Beside the minibus's doorway, on each side, people need a long upright handle to pull themselves in.

It stands on two round foot plates, 76 mm across and 5 mm thick, on the flat face of a pillar box. Their centres are 1,090.5 mm apart along that face. Another engineer draws the plates and their screws. An emergency release stands 34 mm off the same face, and its edge is 25 mm to one side of the handle's centreline. A gloved hand must slide past it without catching. On the other side the doorway begins 44 mm from the centreline and must stay free.

The handle takes a 600 N pull at its middle. Its outside must be 32 to 35 mm, and it must be easy to see. Rain blows in at stops. Build twenty a year.

One tube, bent twice into a long bracket, has no joint where hands slide. I use 32 x 2 mm S355 tube, painted yellow. The weld to each foot plate is the only one.

The release decides the reach. The tube's centreline runs 128 mm above the foot plates, so its near side is 117 mm off the pillar face and 83 mm clear of the release: enough for a gloved fist.

Both bends have a centreline radius of 64 mm, twice the diameter, which one bending tool makes. Each leg then keeps 64 mm of straight tube for the bender to grip and for a square end on the plate. The rail stays in one plane, so only 16 mm of the 44 mm toward the doorway is used.

A 600 N pull at the middle gives at most 600 x 1.09 / 4 = 164 N m, or 123 MPa, about a third of the yield.

The model, in CadQuery:

```python
"""Door rail, drawn lying down: X runs up the pillar box and Z away from it.

The origin is the middle of the tube's lower end, on its foot plate, 5 mm off the box's face.
"""

from math import cos, radians
import cadquery as cq

LEAN = 1.75
GRAB_D = 32
GRAB_WALL = 2
GRAB_R = 64
DOOR_RAIL_Z = (1050, 2140)

long, reach = (DOOR_RAIL_Z[1] - DOOR_RAIL_Z[0]) / cos(radians(LEAN)), 2 * GRAB_R
r = GRAB_R

centre = (
    cq.Workplane("XZ")
    .moveTo(0, 0)
    .lineTo(0, reach - r)
    .tangentArcPoint((r, reach), relative=False)
    .lineTo(long - r, reach)
    .tangentArcPoint((long, reach - r), relative=False)
    .lineTo(long, 0)
)

tube = (
    cq.Workplane("XY")
    .circle(GRAB_D / 2)
    .circle(GRAB_D / 2 - GRAB_WALL)
    .sweep(centre)
)

result = tube
```
